Design the link that carries a standing rider's pedal from the fixed axle of an electric unicycle. Datum: axle centre, x forward, y up, z outward from the wheel's middle plane.

- Axle: 24.98 mm across, with vertical flats 21 mm apart from z 31 to its end at z 50. The turning hub ends at z 30.
- Pedal: swings 90° on a 10 mm pin along x at y -93, z 77.5. Its notch is 53.4 mm wide and takes a 4 mm spacer on each side. When open, the notch's wall, 10 mm from the pin, must stop against this part. The pin has a groove at x 0 for an M5 set screw, reached from outside.
- Body shell: four M5 screws at x ±15, y -28 and -68, on a face at z 53. A ledge of the shell, its back at z 40.5, leans on this part up to y 35.

Worst load: 1180 N down at z 177.5. Motor torque of 69 N m reverses through the axle, and no play may be felt. Outdoors, 100,000 a year.

A person's whole weight hangs on this piece in bending, so I forge it in 6061-T6 and mill the faces that matter.

The arm is 47 mm wide and 22 mm thick, from z 31 to 53. It sees 1180 N x 135 mm = 160 N m. With both screw holes taken out of the width, that is about 54 MPa. The foot reaches out to z 87.5, where its flat end is the pedal's stop, 10 mm beyond the pin. It is milled to 45 mm wide, so that the two spacers fit the notch with 0.2 mm to spare on each side.

A bore with two flats would rattle as the torque reverses. I cut a slit 2 mm wide upward from the eye and close it on the axle's flats with two M6 screws across the slit.

Above the arm a thinner tongue rises to y 35.5 with its face at z 40.5, to back up the shell's ledge. The forging is made on its side with 3° draft.

The part in build123d (millimetres):

```python
"""Hanger, built about the axle's centre.

HANGER_SCREWS, HINGE_Y, HANGER_TOP, HANGER_BOTTOM and TONGUE_TOP are heights from a point 53 above the axle; AXLE_Y is taken off to bring them to it.
"""

import math
from build123d import *

AXLE_Y = -53  # the axle, from that point
WALL = 2.5
FLOOR = 43  # the outer face of the shell's ledge; its back is one WALL further in
HANGER_SCREWS = [(x, y) for x in (-15, 15) for y in (-81, -121)]
HINGE_Y = -146
HINGE_Z = 77.5
HINGE_D = 10
STOP = 10
HANGER_HALF, HANGER_BACK, HANGER_FRONT, HANGER_TOP, HANGER_BOTTOM = 22.5, 31, 53, -30, -160
HANGER_FILLET, FORGE_STOCK, HANGER_TAP, HANGER_DRILL = 3, 1, 12, 15
TONGUE_TOP, TONGUE_FRONT = -17.5, FLOOR - WALL  # the shell's ledge leans on the hanger's tongue
SLIT, PINCH_Y, PINCH_Z, PINCH_TAP = 2, 16.8, (36.5, 47.5), 19  # two M6 screws close the hanger's eye on the axle
BEAD_R = 152.5
BEARING_BORE = 25
AXLE_D = BEARING_BORE - 0.02
AXLE_FLATS = 21


def lean(height, degrees):
    return height * math.tan(math.radians(degrees))


def outline(corners, conics=False):
    """A face through corners (x, y) or (x, y, radius)."""
    runs, edges = [], []
    for before, corner, after in zip(corners[-1:] + corners[:-1], corners, corners[1:] + corners[:1]):
        p = Vector(*corner[:2])
        if len(corner) < 3 or not corner[2]:
            runs.append([p])
            continue
        a, b = (Vector(*before[:2]) - p).normalized(), (Vector(*after[:2]) - p).normalized()
        half = math.radians(a.get_angle(b)) / 2
        back = corner[2] / math.tan(half)
        runs.append([p + a * back, p + b * back])
        edges.append(Edge.make_bezier(runs[-1][0], p, runs[-1][1]) if conics else Edge.make_tangent_arc(runs[-1][0], -a, runs[-1][1]))
    for run, following in zip(runs, runs[1:] + runs[:1]):
        if (following[0] - run[-1]).length > 1e-6:
            edges.append(Edge.make_line(run[-1], following[0]))
    return Face(Wire(edges))


def both_sides(half):
    """Corners given for x > 0, with their mirror image."""
    return half + [(-c[0], *c[1:]) for c in half[::-1] if c[0]]


def oblong(x0, y0, x1, y1, radius=0):
    return outline([(x0, y0, radius), (x1, y0, radius), (x1, y1, radius), (x0, y1, radius)])


def turned(corners, at=(0, 0), start=0, arc=360):
    """A section of (r, z) corners revolved about z; on large rings the rounds are conics."""
    return Solid.revolve(Plane.XZ * outline(corners, max(c[0] for c in corners) > BEAD_R), arc, Axis.Z).moved(Pos(*at) * Rot(0, 0, start))


def peg(at, *steps):
    """A round, drafted boss or hole: (diameter, z) from below upward."""
    return turned([(0, steps[0][1]), *[(d / 2, z) for d, z in steps], (0, steps[-1][1])], at)


def tapped(at, top, d, drill, thread, depth, way=1):
    """A blind tapped hole, down from a face that looks along way."""
    return peg(at, *[(size, top - way * z) for size, z in ((0, depth + 0.3 * drill), (drill, depth), (drill, thread), (d, thread), (d, 0))])


def hanger_levels():
    """About the axle: the arm's top, and the foot's top and underside; then the stop face."""
    return HANGER_TOP - AXLE_Y, HINGE_Y + STOP - 0.5 - AXLE_Y, HANGER_BOTTOM - AXLE_Y, HINGE_Z + STOP


def hanger_forging():
    """Forged on its side, with stock on the back, the front and all round the foot."""
    top, foot, bottom, nose = hanger_levels()
    half, draft, tip = HANGER_HALF + FORGE_STOCK, lean(HANGER_HALF + FORGE_STOCK, 3), TONGUE_TOP - AXLE_Y

    def section(x, more):
        s = FORGE_STOCK + more
        corners = [(tip - draft + more, HANGER_BACK - s, 2 + s), (tip - draft + more, TONGUE_FRONT + s, 2 + s), (top + s, TONGUE_FRONT + s, 6 - s), (top + s, HANGER_FRONT + s, 2 + s),
                   (foot + s, HANGER_FRONT + s, 7 - s), (foot + s, nose + s, STOP - 1 + s), (bottom - s, nose + s, 1 + s), (bottom - s, HANGER_BACK - s, 7 + s)]
        return Plane.YZ.offset(x) * outline(corners).outer_wire()

    with BuildPart() as forging:
        add(Solid.make_loft([section(-half, 0), section(0, draft), section(half, 0)], True))
        fillet([e for k in (0, -1) for e in forging.faces().sort_by(Axis.X)[k].edges()], 1.5)
    return forging.part


def hanger_bore():
    """Keyed on the axle's flats."""
    with BuildSketch() as bore:
        Circle(AXLE_D / 2 + 0.025)
        Rectangle(AXLE_FLATS + 0.05, 2 * AXLE_D, mode=Mode.INTERSECT)
    return bore.face()


top, foot, bottom, nose = hanger_levels()
pin, far, flank = HINGE_Y - AXLE_Y, 40, HANGER_HALF + FORGE_STOCK
side = [(top + far, HANGER_BACK), (top + far, TONGUE_FRONT), (top, TONGUE_FRONT, HANGER_FILLET), (top, HANGER_FRONT - HANGER_FILLET), (top - HANGER_FILLET, HANGER_FRONT),
        (foot, HANGER_FRONT, HANGER_FILLET), (foot, nose, STOP), (bottom, nose), (bottom, HANGER_FRONT, HANGER_FILLET), (bottom - far, HANGER_FRONT), (bottom - far, HANGER_BACK)]
end = both_sides([(far, 0), (far, HANGER_FRONT), (HANGER_HALF, HANGER_FRONT, HANGER_FILLET), (HANGER_HALF, nose + 5)])
pinch = peg((0, 0), (5, -flank), (5, -PINCH_TAP), (6, -PINCH_TAP), (6, 0), (6.6, 0), (6.6, flank))
with BuildPart() as hanger:
    add(hanger_forging())
    extrude(Plane.YZ * outline(side), far, both=True, mode=Mode.INTERSECT)
    extrude(Plane.XZ * outline(end), 150, both=True, mode=Mode.INTERSECT)
    extrude(hanger_bore(), HANGER_FRONT, dir=(0, 0, 1), mode=Mode.SUBTRACT)
    extrude(oblong(-SLIT / 2, 0, SLIT / 2, far), HANGER_FRONT, dir=(0, 0, 1), mode=Mode.SUBTRACT)
    add([pinch.moved(Pos(0, PINCH_Y, z) * Rot(0, 90, 0)) for z in PINCH_Z], mode=Mode.SUBTRACT)
    add([tapped((x, y - AXLE_Y), HANGER_FRONT, 5, 4.2, HANGER_TAP, HANGER_DRILL) for x, y in HANGER_SCREWS], mode=Mode.SUBTRACT)
    with Locations(*[Pos(s * HANGER_HALF, pin, HINGE_Z) * Rot(0, s * 90, 0) for s in (1, -1)]):
        CounterSinkHole(HINGE_D / 2, HINGE_D / 2 + 0.5, HANGER_HALF, 90)
    with Locations((0, pin, nose)):
        CounterSinkHole(2.5, 3.1, STOP, 90)

result = hanger.part
```
